The undriven end of an underwater auger needs a journal that can be pulled out sideways, so that the auger drops free for clearing or repair. It passes through a 6 mm end plate, whose inner face is the datum, by way of a 36 mm hole. A water-lubricated polymer bush of 20 mm bore and 16.5 mm length sits there, with its flange's face 1.5 mm outside the datum. The auger's tube begins 17.5 mm inside and has a 20 mm bore 50 mm deep, with a 6 mm cross hole 49 mm inside the datum for a spring pin. The other end of the auger fixes its position, so here 1 mm of end play must remain. A stone caught at the rim can load the bush with 850 N. Ten a year, for silty fresh water.

A plain turned pin of 304 is enough: the bush is the wearing part, and the driving torque never passes through this end.

One diameter, 19.95 mm, serves as journal and as seat in the tube. It enters the tube by 47.5 mm and stops 2.5 mm short of the bore's end. A 6 mm cross hole, 16 mm from the tip, takes the spring pin.

With 850 N at the middle of the bush, about 11 mm from the tube's end, the stub bends with 9 N m. On this diameter that is 12 MPa. The bush sees 850/(20 × 16.5) = 2.6 MPa.

Outside the bush is a 26 mm collar. Its shoulder lies 2.5 mm from the datum, which leaves the 1 mm of play to the flange, and it passes the plate's 36 mm hole when the stub is drawn. Beyond the collar the stub ends in a pin 8 mm across and 14 mm long.

The part in CadQuery (millimetres):

```python
"""Idle stub."""

import cadquery as cq

AUGER_BUSH = (20, 23, 30, 1.5, 16.5)
CORE_PIN_X = 236
CORE_SEAT = AUGER_BUSH[0]
AUGER_FLOAT = 1  # end play at the idle bearing
HOOD_W = 570
END_T, END_X = 6, HOOD_W / 2

STUB_TIP = CORE_PIN_X - END_X - 16


def make_idle_stub():
    """z = 0 on the end plate's inner face."""
    d, shoulder = CORE_SEAT - 0.05, AUGER_BUSH[3] + AUGER_FLOAT
    stub = (
        cq.Workplane("XY", origin=(0, 0, STUB_TIP))
        .circle(d / 2)
        .extrude(shoulder - STUB_TIP)
        .faces("<Z")
        .edges()
        .chamfer(1)
        .faces(">Z")
        .workplane()
        .circle(26 / 2)
        .extrude(END_T + 2 - shoulder)
        .faces(">Z")
        .edges()
        .chamfer(1)
        .faces(">Z")
        .workplane()
        .circle(8 / 2)
        .extrude(14)
        .faces(">Z")
        .edges()
        .chamfer(1)
    )
    pin_hole = (
        cq.Workplane("XZ", origin=(0, 0, CORE_PIN_X - END_X))
        .circle(6 / 2)
        .extrude(CORE_SEAT / 2, both=True)
    )
    return stub.cut(pin_hole)


result = make_idle_stub()
```
